While a machine opens and closes a patient's fingers, the hollow of the palm needs something to rest on, so that the hand keeps its place. That's this part. It stands on a steel tongue, 2 mm thick and 22 mm wide, and is held by one M4 x 10 button-head screw that comes up through a 4.5 mm hole.

The palm presses on it with up to 50 N. The fingers close round it, so it must stay small, with no edge that could mark skin over an hour's session. It is wiped with disinfectant after every patient and should not feel cold. We need 300 a year, and it should come off for replacement with a hex key.

At 300 a year a mould isn't worth it for so simple a shape, so the dome is turned from acetal bar. Acetal machines to a smooth skin, stands up to wiping and feels warmer than metal.

It is 32 mm across and 14 mm high, which fills the hollow of a palm and leaves the fingers room to close. The top is part of a sphere of 16.5 mm radius, so the palm meets no edge there. It ends in a skirt 1.5 mm high, whose lower rim is rounded to a radius of 1 mm. That rim stands out 5 mm beyond the tongue on each side, where the palm and the closing fingers can press on it, and a sharp square corner there could mark skin.

The M4 thread is cut straight into the plastic from below, 9 mm deep. The screw reaches 8 mm into it after passing the tongue. The palm mostly pushes down, so the thread only has to keep the dome in place.

CAD program (CadQuery, mm):

```python
"""Palm dome."""

import math

import cadquery as cq

PITCH = {2: 0.4, 3: 0.5, 4: 0.7, 5: 0.8, 6: 1, 8: 1.25}  # ISO 261, coarse
DOME_D, DOME_H, DOME_SKIRT = 32, 14, 1.5
DOME_EDGE = 1  # radius of the lower rim, which skin can touch beside the tongue
DOME_TAP = 9


def tapped(body, d, depth):
    """A blind thread; its drill goes three pitches deeper."""
    return (
        body.faces("<Z")
        .workplane(origin=(0, 0, 0))
        .hole(d, depth)
        .faces("<Z")
        .workplane(origin=(0, 0, 0))
        .hole(d - PITCH[d], depth + 3 * PITCH[d])
    )


DOME_R = (DOME_D ** 2 / 4 + (DOME_H - DOME_SKIRT) ** 2) / (2 * (DOME_H - DOME_SKIRT))
half_angle = math.asin(DOME_D / 2 / DOME_R) / 2

part = (
    cq.Workplane("XZ")
    .moveTo(0, DOME_H)
    .lineTo(0, 0)
    .lineTo(DOME_D / 2 - DOME_EDGE, 0)
    .tangentArcPoint((DOME_D / 2, DOME_EDGE), relative=False)
    .lineTo(DOME_D / 2, DOME_SKIRT)
    .threePointArc(
        (DOME_R * math.sin(half_angle), DOME_H - DOME_R * (1 - math.cos(half_angle))),
        (0, DOME_H),
    )
    .close()
    .revolve(360, (0, 0, 0), (0, 1, 0))
)

result = tapped(part, 4, DOME_TAP)
```
